Two of these swing toward each other in an air gripper, 1,200 a year, each on a greased 5.97 mm journal across a 12.1 mm slot; the journals are 43 mm apart, and the finger ends must close to 30 mm and open to 50 mm or more. Taking the journal's axis and the slot's middle plane as datum, a roller 5.97 mm in diameter drives the finger from the gripper's centre line, 21.5 mm inward, moving from 1.85 mm behind the axis to 5.75 mm ahead of it; it fills the space from 0.05 to 3.45 mm on one side of the middle plane, and the facing finger's drive needs the other side. Both rollers sit in a fork 15 mm wide, between prongs that stand 3.5 mm either side of the middle plane. The roller pushes with up to 512 N, the slot's floor is 8 mm behind the axis, or 15 mm in the fork's 18 mm wide pocket on the centre line, and its front edge 17 mm ahead, and users bolt on jaws with two M4 screws 12 mm apart.

The roller's path calls for a bell crank: an arm inward to the centre line and a blade forward. A blade 48 mm long and 9 mm wide closes to 25.9 mm and opens to 58.8 mm, and stands 31 mm out of the slot for the jaws.

The arm is thinned to a lap from 0.2 to 3.3 mm above the middle plane. Turned over, the same piece serves the other side, and the two arms pass 0.4 mm apart.

The arm's slot is 6 mm wide and open at the end, so the finger slides onto its roller from the side. Beside the slot's round end a 3.4 × 3.1 mm section carries 512 × 2.8 / 6.0 = about 240 MPa. That calls for steel: normalised C45 yields at about 340 MPa.

It is milled from flat bar, hardened only at pivot and slot where it wears, then ground and blackened. The M4 threads go right through the 9 mm blade.

The model, in build123d:

```python
"""Finger. One piece serves both sides: the right finger is the left one turned over."""

from build123d import *

LEAD = 0.3  # lead-in chamfer of holes and seats
PIVOT_D = 6
ROLLER_D = 6
FINGER_W, FINGER_T, FINGER_L, TIP_CHAMFER = 9, 12, 48, 0.5
ARM_W, ARM_L, ARM_ROOT, ARM_TIP_R = 12, 24.5, 12, 1
HEEL_R, THROAT_R = 4.5, 3.5
LAP_LOW, LAP_HIGH, LAP_ROOT_R = 0.2, 3.3, 0.5  # the two arms pass each other inside the fork
ARM_SLOT_X = 21  # centre of the slot's round end
JAW_M, JAW_PITCH, JAW_END = 4, 12, 6  # M4 threads for the user's jaws
JAW_YS = (JAW_END - FINGER_L, JAW_END + JAW_PITCH - FINGER_L)
FINGER_OUTLINE = [
    (-FINGER_W / 2, ARM_W / 2, HEEL_R),
    (ARM_L, ARM_W / 2, ARM_TIP_R),
    (ARM_L, -ARM_W / 2, ARM_TIP_R),
    (FINGER_W / 2, -ARM_W / 2, THROAT_R),
    (FINGER_W / 2, TIP_CHAMFER - FINGER_L, 0),
    (FINGER_W / 2 - TIP_CHAMFER, -FINGER_L, 0),
    (TIP_CHAMFER - FINGER_W / 2, -FINGER_L, 0),
    (-FINGER_W / 2, TIP_CHAMFER - FINGER_L, 0),
]

with BuildPart() as finger:
    with BuildSketch() as outline:
        Polygon(*[(x, y) for x, y, _ in reversed(FINGER_OUTLINE)], align=None)
        for x, y, r in FINGER_OUTLINE:
            if r:
                fillet(outline.vertices().sort_by_distance((x, y, 0))[0], r)
        with Locations(((ARM_SLOT_X + ARM_L) / 2, 0)):
            SlotCenterToCenter(ARM_L - ARM_SLOT_X, ROLLER_D, mode=Mode.SUBTRACT)
        chamfer(outline.vertices().sort_by_distance((ARM_L, 0, 0))[:2], LEAD)
    extrude(amount=FINGER_T / 2, both=True)

    # The arm is thinned to a lap on one side of the middle plane
    with BuildSketch(Plane.XZ):
        with Locations((ARM_ROOT, LAP_HIGH), (ARM_ROOT, LAP_LOW - FINGER_T)):
            RectangleRounded(ARM_L, FINGER_T, LAP_ROOT_R, align=(Align.MIN, Align.MIN))
    extrude(amount=ARM_W, both=True, mode=Mode.SUBTRACT)

    # Pivot bore, chamfered at both ends, and jaw threads, chamfered on the outer side
    for side in (1, -1):
        with Locations(Plane((0, 0, side * FINGER_T / 2), z_dir=(0, 0, side))):
            CounterSinkHole(PIVOT_D / 2, PIVOT_D / 2 + LEAD, FINGER_T / 2, 90)
    with Locations(*[Plane((-FINGER_W / 2, y, 0), z_dir=(-1, 0, 0)) for y in JAW_YS]):
        CounterSinkHole(JAW_M / 2, JAW_M / 2 + LEAD, FINGER_W, 90)

result = finger.part
```
